In a lid hinge that holds by friction, three of these stand still between turning steel washers, 12 mm across, while 440 N squeezes the greased stack; a console has two hinges, so 1,800 are needed a year. Measured from the hinge axis, the shaft through the stack is 5.97 mm in diameter, and a hardened 2.5 mm dowel, 3.5 mm behind and 6.7 mm below, keeps the plates from turning. The deck lies 9.5 mm below the axis, a cover's wall 6.3 mm behind it, and a metal foot fills the front half from 6.2 mm down. Each plate takes 0.4 N m in both directions, and any slack at the dowel shows as rocking of the lid.

The plate rubs on both faces under load, so it is spring steel, laser-cut from strip that is already hard; nothing warps in a later hardening. It is 1 mm thick.

The disc is 12 mm across to match the washers. An ear 5 mm wide reaches out to the dowel. It ends 9.2 mm below the axis, 0.3 above the deck, and stays 0.3 mm inside the cover and nearly 0.4 behind the foot.

The dowel is 7.56 mm from the axis, so 0.4 N m pushes on it with 53 N. On 2.5 x 1 mm that is 21 MPa. The ear keeps 1.2 mm of steel round the hole.

A laser edge is too rough for the fit. Both holes are cut small and reamed in one jig: 6.0 mm for the shaft, and 2.51 mm for the dowel, which leaves only 0.01 mm of play there.

The part in CadQuery (millimetres):

```python
"""Friction plate."""

import math

import cadquery as cq

DISC_R = 6
STEM = 6
DOWEL_AT = (3.5, -6.7)
DOWEL_D = 2.5
DOWEL_PLAY = 0.01
WASHER_T = 1
stock = 0

plate = (
    cq.Workplane("XY")
    .circle(DISC_R)
    .extrude(WASHER_T)
    .pushPoints([(DOWEL_AT[0] / 2, DOWEL_AT[1] / 2)])
    .slot2D(
        math.hypot(*DOWEL_AT) + 2 * DOWEL_D,
        2 * DOWEL_D,
        math.degrees(math.atan2(DOWEL_AT[1], DOWEL_AT[0])),
    )
    .extrude(WASHER_T)
    .faces(">Z")
    .workplane(origin=(0, 0, 0))
    .hole(STEM - 2 * stock)
    .pushPoints([DOWEL_AT])
    .hole(DOWEL_D + DOWEL_PLAY - 2 * stock)
)

result = plate
```
